- Keep rain off the sockets at the back of a pan-and-tilt camera on an outdoor robot.
- Measure from the camera's pan axis, x forward, and from the underside of its base.
- The connector housing has a flat top at height 33, reaching back to x −53 and out to y ±47. The sockets are in its rear wall, at heights 12 and 16, and their leads come up from below, 15 mm behind the wall.
- The round shell beside the flat top has a radius of 40 at height 33 and gets narrower above.
- The camera's turning part starts at height 35 and must pass freely over whatever is added.
- The camera is bought and may not be drilled.
- No load but rain, wind and a stray finger. One a year.

Only 2 mm lies between the housing's flat top and the turning part, so this has to be a thin flat plate. I take 1 mm acrylic, which leaves 1 mm for thin tape and free turning, needs no finish and is cut by laser in one pass. Adhesive tape holds it, since the camera may not be drilled.

The plate is 100 mm wide and runs from x −18 to −66. That overhangs the sockets' wall by 13 mm and each side by 3. The lower socket is the more exposed: it lies 21 mm below the plate, so rain must slant by more than 32 degrees to reach it. For the upper one, 17 mm below, it takes 37.

A cut of 41 mm radius about the pan axis fits round the camera's shell with about 1 mm to spare. It leaves two arms that reach forward along the housing's top and give the tape more to hold.

CAD program (OpenSCAD, mm):

```openscad
// Visor. Keeps the rain off the camera's sockets. x and y from the pan axis; z from the plate's underside, which lies on the housing's top at height 33.

$fn = 192;

VISOR_T = 1;
eps = 0.01;

// The plate's outline: sharp corners at the front, rounded ones at the back.
module outline() {
    hull() {
        translate([-20, -50]) square([2, 100]);
        for (y = [-48, 48])
            translate([-64, y]) circle(r = 2);
    }
}

module visor() {
    difference() {
        linear_extrude(height = VISOR_T) outline();
        translate([0, 0, -eps]) cylinder(r = 41, h = VISOR_T + 2 * eps);
    }
}

visor();
```
